This contact grips one pin of a C19 outlet; three identical ones make up the outlet.
- Pin: 6 × 2 mm, entering from the front.
- Datum: the rear face of the outlet's body, on the pin's axis. Behind it the contact has 7.9 mm of depth, in a groove 4.2 mm wide. In front is a chamber 8.6 × 6.8 mm; from 13.7 mm forward, pips 2.4 mm wide stand in it, and the contact must straddle them.
- The two line pins share a groove, 13 mm apart, with their contacts turned end to end. Keep 3 mm between them at 230 V.
- A wire pushes onto a 6.3 × 0.8 mm tab from behind. The plate that closes the groove reaches 7 mm outward from a line pin. From the earth pin it reaches 13.5 mm, but a notch from 7.4 mm outward lets the tab through.
- 16 A continuous.
- The three together hold a plug with 15 to 60 N.
- Yearly number: 24,000.

Tinned brass C260, 0.8 mm thick, serves as spring, conductor and tab at once, and a progressive die folds it into a short channel with one pair of leaves.

The contact is lopsided on purpose. Toward the other line it ends 4.7 mm from the pin's axis, which leaves 3.6 mm between the two. On the outer side the channel runs to 7.4 mm and the tab starts at 8.4 mm, clear of the closing plate. The tab reaches 18 mm behind the datum. Its neck, 5.9 × 0.8 mm, carries 16 A at 3.4 A/mm².

The leaves are 7.8 mm wide, nearly the width of the chamber, and stand 0.3 mm apart at the throat. The pin spreads each by about 0.8 mm. I estimate 16 N a leaf; over six leaves, with friction between 0.17 and 0.45, that holds the plug with 16 to 43 N, which a test must confirm. Flared mouths, 14 mm forward, pass over the pips and guide the pin in.

The model, in CadQuery:

```python
"""C19 contact."""

import math

import cadquery as cq

C13_PITCH = 29.5
C19 = dict(flange=(42.5, 35.5), boss=(28, 20), recess=(35.6, 27.6), key=0, corner=3.5, depth=20,
           pins=[(6.5, 4, 180), (0, -4, 0), (-6.5, 4, 0)], slot=(6.6, 2.4))
C19.update(chamber=(8.6, 6.8), cores=[(0, 4.6, 2.2, 7.3), (9, -4.7, 6.5, 7.1), (-9, -4.7, 6.5, 7.1)], back=27, fence=1.2,
           leaf=7.8, throat=0.55, pairs=1, tabs=(-1,))
STRIP, STRIP_R, CHANNEL = 0.8, 0.8, 7.9
LEAF, FLARE, MOUTH, HEEL_Y = 14, 2.5, 1.8, 1.7  # the leaves end over 5 behind the face of a C13, over 7 behind that of a C19
TAB_END, PLAIN_END, TAB_SLIT, NECK = 7.4, 4.7, 1, 5.9  # the channel ends so far from the middle of a leaf
TAB, TAB_REACH, TAB_LEAD, DETENT, DETENT_AT = (6.3, 8), 18, 1, 1.6, 4  # quick-connect tab 6.3 x 0.8, IEC 61210
X = cq.Vector(1, 0, 0)


def bent(workplane, points, thickness, radius):
    """The section of bent sheet, from its middle line and inside radius."""
    half = thickness / 2
    ways = [(q - p).normalized() for p, q in zip(points, points[1:])]
    normals = [cq.Vector(-w.y, w.x) for w in ways]

    # Centre, signed middle radius (positive for a left turn) and the normals at each bend
    bends = []
    for p, n, m, way in zip(points[1:], normals, normals[1:], ways[1:]):
        r = math.copysign(radius + half, n.dot(way))
        bends.append((p + (n + m) * (r / (1 + n.dot(m))), r, (n, (n + m).normalized(), m)))

    first, last = normals[0] * half, normals[-1] * half
    start = points[0] + first
    outline = workplane.moveTo(start.x, start.y)
    for centre, r, directions in bends:
        a, b, c = [centre - d * (r - half) for d in directions]
        outline = outline.lineTo(a.x, a.y).threePointArc(b, c)
    for end in (points[-1] + last, points[-1] - last):
        outline = outline.lineTo(end.x, end.y)
    for centre, r, directions in reversed(bends):
        a, b, c = [centre - d * (r + half) for d in reversed(directions)]
        outline = outline.lineTo(a.x, a.y).threePointArc(b, c)
    end = points[0] - first
    return outline.lineTo(end.x, end.y).close()


def leaf(kind):
    """Heel, throat and mouth, on the middle line of one side of a contact."""
    return [cq.Vector(HEEL_Y, STRIP / 2 - CHANNEL), cq.Vector(kind["throat"], LEAF - FLARE), cq.Vector(MOUTH, LEAF)]


def tab_plane(kind):
    """The middle plane of the side that carries the tabs: its origin at the channel's edge, y toward the leaves."""
    heel, throat, _ = leaf(kind)
    way = cq.Vector(0, throat.x - heel.x, throat.y - heel.y).normalized()
    origin = cq.Vector(0, heel.x, heel.y) - way * (heel.y / way.z)
    return cq.Plane(origin=origin, xDir=X, normal=X.cross(way))


def channel_ends(kind):
    return -TAB_END, (kind["pairs"] - 1) * C13_PITCH + (TAB_END if 1 in kind["tabs"] else PLAIN_END)


kind = C19

# A pin 2 thick spreads each leaf by 0.8, at 16 N
side, (left, right) = leaf(kind), channel_ends(kind)
part = bent(
    cq.Workplane("YZ", origin=(left, 0, 0)),
    [cq.Vector(-p.x, p.y) for p in side[::-1]] + side,
    STRIP,
    STRIP_R,
).extrude(right - left)

# Above the channel only the leaves remain
leaves = (
    cq.Workplane("XZ")
    .pushPoints([(i * C13_PITCH, 0) for i in range(kind["pairs"])])
    .rect(kind["leaf"], 4 * LEAF)
    .extrude(2 * MOUTH, both=True)
)
waste = (
    cq.Workplane("XZ")
    .moveTo((left + right) / 2, LEAF)
    .rect(right - left, 2 * LEAF)
    .extrude(2 * MOUTH, both=True)
    .cut(leaves)
)
part = part.cut(waste)

# Tabs, each on its neck
for s, end in zip(kind["tabs"], (left, right)):
    tab_x = end + s * (TAB_SLIT + TAB[0] / 2)
    tab = (
        cq.Sketch()
        .push([(tab_x, -TAB_REACH / 2)])
        .rect(TAB[0], TAB_REACH)
        .reset()
        .vertices("<Y")
        .chamfer(TAB_LEAD)
        .reset()
        .push([(tab_x, DETENT_AT - TAB_REACH)])
        .circle(DETENT / 2, mode="s")
        .reset()
    )
    neck = (
        cq.Workplane(tab_plane(kind))
        .moveTo(end + s * TAB_SLIT / 2, -NECK / 2)
        .rect(TAB_SLIT, NECK)
        .extrude(STRIP / 2, both=True)
    )
    part = part.union(neck).union(
        cq.Workplane(tab_plane(kind)).placeSketch(tab).extrude(STRIP / 2, both=True)
    )

result = part
```
